Close the open outer end of a drone's left wing panel. At its end face the panel has a chord of 163.7 mm and rises 13.6 mm above and 7.8 mm below its parting plane; the trailing edge is 1.4 mm thick. Going outward, the leading edge runs back 0.19 mm per mm and the chord shrinks 0.15 mm per mm. The skins are 1 mm thick, and the foam between them stops 11 mm inside the end face. The tip may add up to 30 mm of span. It carries about 4 N of lift at worst, besides knocks in handling, and must withstand sun and rain. We need 150 a year.

Air load hardly matters here. The tip has to close the section smoothly, survive knocks and bond on squarely. Its surface curves in every direction, so I print it in ASA, with three perimeters and 15% fill to keep weight off the end of the wing.

Outside, it starts as the panel's own section and rolls over in a quarter ellipse 24 mm long. Chord and leading edge set out along the panel's taper and sweep, so the outline has no step; towards the outer end the leading edge draws back up to 4 mm more, which rounds the corner.

Inside, a spigot reaches 10 mm into the panel and leaves 1 mm to the foam. It sits 1.15 mm under the outer surface: 1 mm of skin and 0.15 mm of glue. It stops at 85% of the chord, short of the thin trailing edge. Both skins are bonded to it, which sets the tip in line.

The part in CadQuery (millimetres):

```python
"""Left wing tip, in the wing's coordinates: x forward, y to the left from the aircraft's middle, z up from the parting plane.

The panel's end face is at y = 1626.
"""

import math
import cadquery as cq

GLUE = 0.15  # bond line between a skin and its frame
SKIN = 1
EDGE = 0.7  # each skin's height at the trailing edge
STRAIGHT = 0.7
WING_NOSE, CHORD, TIP_NOSE, TIP_CHORD = 612, 330, 398, 160
JOINT_Y, HALF_SPAN, TIP_CAP = 540, 1650, 24
WING_UP, WING_DOWN = 0.08, 0.045  # the section above and below its chord, as parts of it


def curve(points):
    return cq.Edge.makeSpline(points, parameters=list(range(len(points))))


def fullness(u):
    """The section's height at u of the chord, as a part of its greatest."""
    if u < 0.3:
        return (0.2969 * math.sqrt(u) - 0.126 * u - 0.3516 * u**2 + 0.2843 * u**3 - 0.1015 * u**4) * 9.997
    return 1 - 2.5 * (u - 0.3) ** 2 if u < STRAIGHT else 2 * (1 - u)


class Panel:
    """A straight-tapered surface: chord along -x, span along y, its skins parting at z = 0."""

    def __init__(self, ends, datum, nose, sweep, chord, taper, up, down):
        self.ends, self.datum, self.sweep, self.taper = ends, datum, sweep, taper
        self.root_nose, self.root_chord, self.ratio = nose, chord, {1: up, -1: down}

    def nose(self, y):
        return self.root_nose - self.sweep * (y - self.datum)

    def chord(self, y):
        return self.root_chord - self.taper * (y - self.datum)

    def point(self, y, u, side, inset=0):
        """On the upper (1) or lower (-1) surface, or that far under it."""

        def outer(v):
            lift = EDGE * (1 - max(1 - v / STRAIGHT, 0) ** 2)
            return cq.Vector(self.nose(y) - v * self.chord(y), y, side * (self.ratio[side] * self.chord(y) * fullness(v) + lift))

        run = (outer(u + 1e-5) - outer(u - 1e-5)).normalized() if u else cq.Vector(0, 0, side)
        return outer(u) - cq.Vector(run.z, 0, -run.x) * (side * inset)

    def flank(self, y, side, inset=0, to=1, place=lambda p: p):
        """Points along the curved part from the nose, then the end of the straight part."""
        stations = [STRAIGHT * (k / 18) ** 2 for k in range(19)] + [to]
        return [place(self.point(y, u, side, inset)) for u in stations]

    def section(self, y, inset=0, to=1, place=lambda p: p):
        upper = self.flank(y, 1, inset, to, place)
        lower = self.flank(y, -1, inset, to, place)
        tail = [upper[-2], upper[-1], lower[-1], lower[-2]]
        lines = [cq.Edge.makeLine(a, b) for a, b in zip(tail, tail[1:])]
        return cq.Wire.assembleEdges([curve(upper[:-1]), *lines, curve(lower[-2::-1])])


OUTER_SPAN = HALF_SPAN - JOINT_Y
OUTER = Panel((JOINT_Y, HALF_SPAN - TIP_CAP), JOINT_Y, WING_NOSE, (WING_NOSE - TIP_NOSE) / OUTER_SPAN, CHORD, (CHORD - TIP_CHORD) / OUTER_SPAN, WING_UP, WING_DOWN)


def make_left_wing_tip():
    root = OUTER.ends[1]
    sections = []
    for turn in (0, 15, 30, 45, 60, 72, 82):  # the tip rolls over in a quarter ellipse
        y, height = root + TIP_CAP * math.sin(math.radians(turn)), math.cos(math.radians(turn))
        edge = OUTER.nose(y) - OUTER.chord(y)
        sections.append(OUTER.section(y, place=lambda p: cq.Vector(edge + (p.x - edge) * (0.97 + 0.03 * height), y, p.z * height)))
    tip = cq.Workplane(obj=cq.Solid.makeLoft(sections))
    spigot = cq.Solid.makeLoft([OUTER.section(y, SKIN + GLUE, 0.85) for y in (root - 10, root)], True)  # bonded between the skins
    return tip.union(cq.Workplane(obj=spigot))


result = make_left_wing_tip()
```
